Please design the beam that carries one side of a sliding battery tray in a driverless vehicle. Two beams face each other with their rollers inward, and the tray runs out to the right.

Datum: middle of the beam's length, top face. It spans 1,155 mm between steel sills and joins them at its ends. Six rollers on M10 studs, 18 mm long, sit on its inner side at ±106, ±318 and ±530 mm, 13 mm below the top. On top, M10 stop screws go in at ±550 mm, and an M6 lock screw 514.5 mm to the right, all 25.4 mm outward from the roller side.

Each beam bears 1.05 kN, spread along it with the tray home. It may reach 70 mm below its top and 75 mm outward from the roller side. The inside can't be reached once it is welded in. Battery fumes are possible. Yearly need: 40.

Rollers load the side, screws enter the top, and nobody can hold a nut behind either. That suggests a closed tube with threads set from outside.

I use S235 tube of 50.8 x 63.5 x 3 mm, sawn to 1,155 mm. With the tray home the moment is 1,050 N x 1.155 m / 8 = 152 N m, which gives about 14 MPa and a sag near 0.3 mm, so the rollers stay in line.

A 3 mm wall is too thin for an M10 thread, so the holes take flush rivet nuts: 13 mm for M10 and 9 mm for M6. The width leaves room inside for the 21 mm long M10 nuts. Near the ends the top and side nuts sit at different places along the beam and miss each other.

The facing beam is this one turned round, which would put its lock hole at the wrong end. I drill that hole at both ends, so one part does for both.

CAD program (FreeCAD, mm):

```python
"""Battery rail. Its top looks to +y, and the side with the rollers to -x.

It runs along z, and the origin is the middle of the tube, 31.75 below the top face.
"""

import FreeCAD as App
import Part
from FreeCAD import Vector

X, Y = Vector(1, 0, 0), Vector(0, 1, 0)
SIDES = (1, -1)


def grid(xs, ys, zs):
    """All the points that these coordinates make; each is a number or several."""
    xs, ys, zs = (v if isinstance(v, (list, tuple)) else [v] for v in (xs, ys, zs))
    return [Vector(x, y, z) for x in xs for y in ys for z in zs]


def both(*values):
    return [side * v for v in values for side in SIDES]


def row(count, pitch):
    return [(k - (count - 1) / 2) * pitch for k in range(count)]


T2 = 1.9
RIVET_NUT = {5: (7, 12), 6: (9, 14), 10: (13, 21)}  # hole, length
HALF = 635  # half the width, over panels and posts
FRAME = HALF - T2
SILL_W, SILL_H, SILL_WALL, SILL_R, SILL_TOP = 38.1, 63.5, 3, 6, 100
SILL_OUT = FRAME - 17.5  # from the vehicle's middle to a sill's outer side
SILL_IN, BATTERY_RAIL_W = SILL_OUT - SILL_W, 50.8
TRAY_L = 981
TRAY_Z = 112
LUG_X = TRAY_L / 2 + 24
TRAY_ROLLER_D = 50
TRAY_ROLLER_X = row(6, 212)
TRAY_STOP_X = 550


def holes(points, way, d, depth):
    """Holes from points on the face that looks along way."""
    return [Part.makeCylinder(d / 2, depth, p, -way) for p in points]


def rounded_bar(w, h, r, span):
    bar = Part.makeBox(w, h, max(span) - min(span), Vector(-w / 2, -h / 2, min(span)))
    return bar.makeFillet(r, [e for e in bar.Edges if e.BoundBox.ZLength > 1])


def box_tube(w, h, wall, r, span):
    outer = rounded_bar(w, h, r, span)
    return outer.cut(rounded_bar(w - 2 * wall, h - 2 * wall, r - wall, span))


wall = SILL_WALL + 1
rail = box_tube(BATTERY_RAIL_W, SILL_H, SILL_WALL, SILL_R, both(SILL_IN))
cuts = holes(grid(0, SILL_H / 2, both(LUG_X)), Y, RIVET_NUT[6][0], wall)
cuts += holes(grid(0, SILL_H / 2, both(TRAY_STOP_X)), Y, RIVET_NUT[10][0], wall)
cuts += holes(grid(-BATTERY_RAIL_W / 2, TRAY_Z - TRAY_ROLLER_D / 2 - SILL_TOP + SILL_H / 2, TRAY_ROLLER_X), -X, RIVET_NUT[10][0], wall)

result = rail.cut(cuts)
Part.show(result)
```
